A ball screw pushes a heavy slide back and forth in a catering machine. This part holds the screw's fixed bearing and its motor. Sizes are from the screw's axis, which is level.

- The welded steel deck lies 131 mm below the axis.
- An upright wall, 10 mm thick, ends in front of the part; its rear edge spans 21 to 31 mm left of the axis.
- An upright brace, 4 mm thick and 96 mm high, stands on the deck behind the part and is welded to its rear face, 15 to 19 mm left of the axis. It carries a post's bending moment forward to the wall.
- The bearing housing has a 34 mm pilot, 8 mm long, and four 4.5 mm holes on a 43 mm circle, at 0, 90, 180 and 270 degrees.
- Four M5 studs with 7 mm of thread carry the motor, at the corners of a 47.14 mm square.
- Two 3 mm switch leads pass through, 95 mm below the axis.
- The screw pushes and pulls with up to 1,200 N.
- Fat and cleaning water may reach its foot.
- 150 a year.

The thrust acts 131 mm above the deck, so bending decides this part. I take 8 mm stainless 304 plate, 64 mm wide and 171 mm high, laser-cut, with drilled and tapped holes.

Standing on the deck alone, it would see 1,200 × 131 / (64 × 8² / 6) = 230 MPa at its foot, above the 205 MPa yield of 304. It therefore reaches 34 mm to the left, covers the wall's rear edge and is welded to it as well as to the deck. The weld to the wall also takes on what the brace brings.

The centre hole is 34.3 mm, which leaves the pilot 0.15 mm a side. Four M4 threads take the housing and four M5 threads the studs. On the right the plate ends 30 mm from the axis, 3.9 mm beyond the nearest M5 holes. A 10 mm hole passes the leads.

The model, in OpenSCAD:

```openscad
// X drive plate.
//
// The origin is the machine's, on the floor; the screw's axis runs along y at x = -228, z = 165. Left is -x, and the front is -y.

$fn = 96;

PLATE = 8;
BASE_Z = 26;
DECK = BASE_Z + PLATE;
X_WALL_BACK = 130;
X_SCREW_AT = [-228, 134, 165];
SUPPORT_PILOT = 34;
SUPPORT_PCD = 43;
NEMA_HOLES = 47.14;
X_SWITCH_CABLE_Z = 70;

SX = X_SCREW_AT[0];
SZ = X_SCREW_AT[2];
CORNER_R = 5;

module ring(pcd, count = 4, start = 45) {
    for (k = [0 : count - 1])
        rotate(start + 360 / count * k) translate([pcd / 2, 0]) children();
}

module grid(w, h) {
    for (a = [-1, 1], b = [-1, 1])
        translate([a * w / 2, b * h / 2]) children();
}

// Extrudes a sketch in (x, z) from y toward -y.
module slab(y, thickness) {
    translate([0, y, 0]) rotate([90, 0, 0]) linear_extrude(thickness) children();
}

// The plate's outline, its top corners rounded.
module outline() {
    hull() {
        translate([SX - 34, DECK]) square([64, 1]);
        for (x = [SX - 34 + CORNER_R, SX + 30 - CORNER_R])
            translate([x, SZ + 40 - CORNER_R]) circle(CORNER_R);
    }
}

// The holes for a ball screw's fixed bearing and for its motor's standoffs.
module drive_seat() {
    circle(d = SUPPORT_PILOT + 0.3);
    ring(SUPPORT_PCD, 4, 0) circle(d = 4);
    grid(NEMA_HOLES, NEMA_HOLES) circle(d = 5);
}

slab(X_WALL_BACK + PLATE, PLATE)
    difference() {
        outline();
        translate([SX, SZ]) drive_seat();
        translate([SX, X_SWITCH_CABLE_Z]) circle(d = 10);
    }
```
